The operator steers a hanging load with both hands and needs something to hold at any height, since the load may be near the floor or at head level. Design that handle.

It is held at one point only: a 15 mm thick upright plate on the tool's centreline, with a round seat cut in its top edge to suit. The handle is laid in from above and welded. That point is the datum. On each side a rail of 10 mm rod, carrying push buttons, is welded to the handle. The rail's ends meet it 71 and 653 mm below the datum, 275 mm out from the centreline.

Keep within 650 mm overall width and 750 mm below the datum. One hand may pull with 150 N at the lowest point. Bare hands touch it all day, so nothing may be sharp or open. Indoors, 300 a year.

Hands at any height call for two long upright grips, and the single fixing point calls for a bar between them. One tube bent into an upside-down U gives both, without a joint where people hold it.

The legs stand 550 mm apart between centres and reach 665 mm down, just past the lower rail ends. A tube of 25 mm suits a hand. With a 3 mm wall, a pull of 150 N at the bottom gives 100 N m / 1,020 mm³ = 98 MPa at the top of the leg. The same 100 N m twists the top bar at 49 MPa. S355 carries this with a factor above three.

The two bends have a radius of 66 mm. They end just above the upper rail ends, so the rails are welded to straight tube. The ends are cut square, for plugs that close them.

CAD program (OpenSCAD, mm):

```openscad
// Handle frame. Its datum, the middle of the top bar, lies at z = -464; y runs across the tool.

$fn = 96;

HANDLE_D = 25;
HANDLE_WALL = 3;
HANDLE_R = 66;
HANDLE_Y = 275;
HANDLE_TOP = -464;
HANDLE_END = -1129;

BEND_STEPS = 48;

// Stations along the centreline: [y, z, angle of the outward normal]
function bend(y, z, from) = [
    for (i = [0 : BEND_STEPS])
        let (a = from - 90 * i / BEND_STEPS)
        [y + HANDLE_R * cos(a), z + HANDLE_R * sin(a), a]
];

HANDLE_PATH = concat(
    [[-HANDLE_Y, HANDLE_END, 180]],
    bend(-HANDLE_Y + HANDLE_R, HANDLE_TOP - HANDLE_R, 180),
    bend(HANDLE_Y - HANDLE_R, HANDLE_TOP - HANDLE_R, 90),
    [[HANDLE_Y, HANDLE_END, 0]]
);

function ring(station, r) = [
    for (i = [0 : $fn - 1])
        let (t = 360 * i / $fn, u = r * cos(t))
        [r * sin(t),
         station[0] + u * cos(station[2]),
         station[1] + u * sin(station[2])]
];

// Round tube along a path: the skin runs out along the outside and back through the bore.
module bent(path, d, wall) {
    last = len(path) - 1;
    rings = concat(
        [for (i = [0 : last]) ring(path[i], d / 2)],
        [for (i = [0 : last]) ring(path[last - i], d / 2 - wall)]
    );
    count = len(rings);

    polyhedron(
        points = [for (r = rings) for (p = r) p],
        faces = [
            for (k = [0 : count - 1])
                for (i = [0 : $fn - 1])
                    let (
                        j = (i + 1) % $fn,
                        a = k * $fn,
                        b = ((k + 1) % count) * $fn
                    )
                    for (f = [[a + j, a + i, b + i], [a + j, b + i, b + j]]) f
        ],
        convexity = 6
    );
}

bent(HANDLE_PATH, HANDLE_D, HANDLE_WALL);
```
